For ramp tests a small ground robot is held by a safety line, and we need the piece on its front wall that the line hooks into. The wall is vertical and 8 mm thick, with two 4.5 mm clearance holes on its centre line, 24 and 40 mm above the robot's underside; M4 x 16 screws can come through them from inside. Nothing may hang below the underside, and the body's overhang begins 60 mm above it. The hook is 5 mm thick. In the worst case the line holds the whole robot, 170 N, pulling straight forward. It works outdoors in wet and dirt. We need five a year.

The lug has to turn a forward pull into screw tension without reaching below the robot. I mill it from 8 mm aluminium 6061-T6 flat bar, 46 mm high and 14 mm deep, with its lower end level with the underside.

The 8 mm eye sits 11 mm above the lower end, clear of both screws. It leaves 3 mm of metal in front. To tear that out, 170 N would have to shear 2 × 3 × 8 mm², which is under 4 MPa.

The hook's bend sets the size of the eye, which is 8 mm long. In a 6 mm eye, a 5 mm hook would jam if its bend had an inner radius below 8.5 mm, as small snap hooks often have. The 8 mm eye passes bends down to 4.2 mm.

The pull acts below the screws and tips the lug about its top edge. If the lower screw held it alone, it would see 170 × 35 / 22 = 270 N, which is little for an M4. The screws reach 8 mm into the lug. The threads are 9.5 mm deep and the drill stops at 11 mm, so the front face stays closed. The outer corners are rounded to 6 mm so that they don't catch the line.

CAD program (OpenSCAD, mm):

```openscad
// Tether lug: x runs forward from the wall, y up from the wheel axles, which lie 28 mm above the robot's underside, and z across the lug.

$fn = 96;
eps = 0.01;

TYRE_D = 152;
AXLE_Z = TYRE_D / 2;
BELLY_Z = 48;
low = BELLY_Z - AXLE_Z;

LUG_OUT = 14;
LUG_T = 8;
LUG_H = 46;
LUG_EYE = 8;
LUG_R = LUG_OUT / 2 - 1;
LUG_SCREWS = [-4, 12];
LUG_TAP = [9.5, 11];
LUG_EYE_AT = [LUG_OUT / 2, low + 11];
PITCH = 0.7;  // M4


module bore(d, depth) {
    translate([0, 0, -depth])
        cylinder(d = d, h = depth + eps);
}

// A blind thread at its major diameter, and the tap drill's hole below it.
module tapped(d, depth, drilled) {
    bore(d, depth);
    bore(d - PITCH, drilled);
}

module outline() {
    difference() {
        hull() {
            translate([0, low])
                square([LUG_OUT - LUG_R, LUG_H]);
            for (y = [low + LUG_R, low + LUG_H - LUG_R])
                translate([LUG_OUT - LUG_R, y])
                    circle(r = LUG_R);
        }
        translate(LUG_EYE_AT)
            circle(d = LUG_EYE);
    }
}

module lug() {
    difference() {
        linear_extrude(height = LUG_T)
            outline();
        for (y = LUG_SCREWS)
            translate([0, y, LUG_T / 2])
                rotate([0, -90, 0])
                    tapped(4, LUG_TAP[0], LUG_TAP[1]);
    }
}

lug();
```
